This small part carries force from a rubber diaphragm to the pivoted beam of a valve positioner.

1. Heights are from the diaphragm's flat face. The beam's near face is at 7 mm and its pivot at 12 mm.
2. The beam is brass, 10 mm thick, with a 4 mm hole through it, 14 mm to the side of the pivot.
3. The diaphragm has a rolling fold that starts at a radius of 10.05 mm. The flat inside it must be supported.
4. Between them is a fixed plate, 6.3 mm thick, with its lower face at 0 mm. It has an 8 mm hole and, on the diaphragm's side, a recess 30 mm across and 4.3 mm deep.
5. The beam tilts by up to 2.8°, until it stops on the plate. This part may not touch the plate.
6. Force: 49 N at most.
7. The part is fitted from the diaphragm's side, with the beam already in place.
8. Yearly need: 1,000.

Everything here is round and small, so it is turned from free-cutting brass in one chucking, then faced and rounded where it lies on the rubber.

A disc 20 mm across fills the diaphragm's flat right up to its fold. It is 2.5 mm thick. At full tilt its edge rises by about 0.7 + 0.5 mm, to 3.7 mm, and still clears the 4.3 mm recess. The disc's lower edge lies just where the rubber turns up into its fold, and a sharp one would cut it as the beam rocks. So that edge is rounded to 0.3 mm, with no burr. The flat face ends at a radius of 9.7 mm, and the rounding leads the rubber from there into the fold.

The shank is 6 mm in the plate's 8 mm hole. Tilting by 2.8° about a pivot 7.7 mm above the hole's lower edge shifts it by 0.4 mm, so the 1 mm of clearance is enough.

A shoulder at 7 mm meets the beam and takes the 49 N. Beyond it a 4.02 mm spigot, 8 mm long, presses into the 4 mm hole and needs no other fastening. Its end tapers to start straight.

CAD program (FreeCAD, mm):

```python
"""Pilot piston."""

import FreeCAD as App
import Part
from FreeCAD import Vector

PISTON_R = 10
EDGE_R = 0.3  # keeps the disc from cutting the rubber at its fold; no burr
PIVOT_Z = 12
BEAM = (10, 10)
BEAM_BACK = PIVOT_Z - BEAM[1] / 2
PISTON = [(0, 0), (PISTON_R, 0), (PISTON_R, 2.5), (3, 2.5), (3, BEAM_BACK), (2.01, BEAM_BACK), (2.01, BEAM_BACK + 7), (1.7, BEAM_BACK + 8), (0, BEAM_BACK + 8)]

profile = Part.makePolygon([Vector(x, 0, z) for x, z in PISTON + PISTON[:1]])
result = Part.Face(profile).revolve(Vector(0, 0, 0), Vector(0, 0, 1), 360)
rim = [e for e in result.Edges if isinstance(e.Curve, Part.Circle) and abs(e.Curve.Center.z) < 1e-6]
result = result.makeFillet(EDGE_R, rim)

Part.show(result)
```
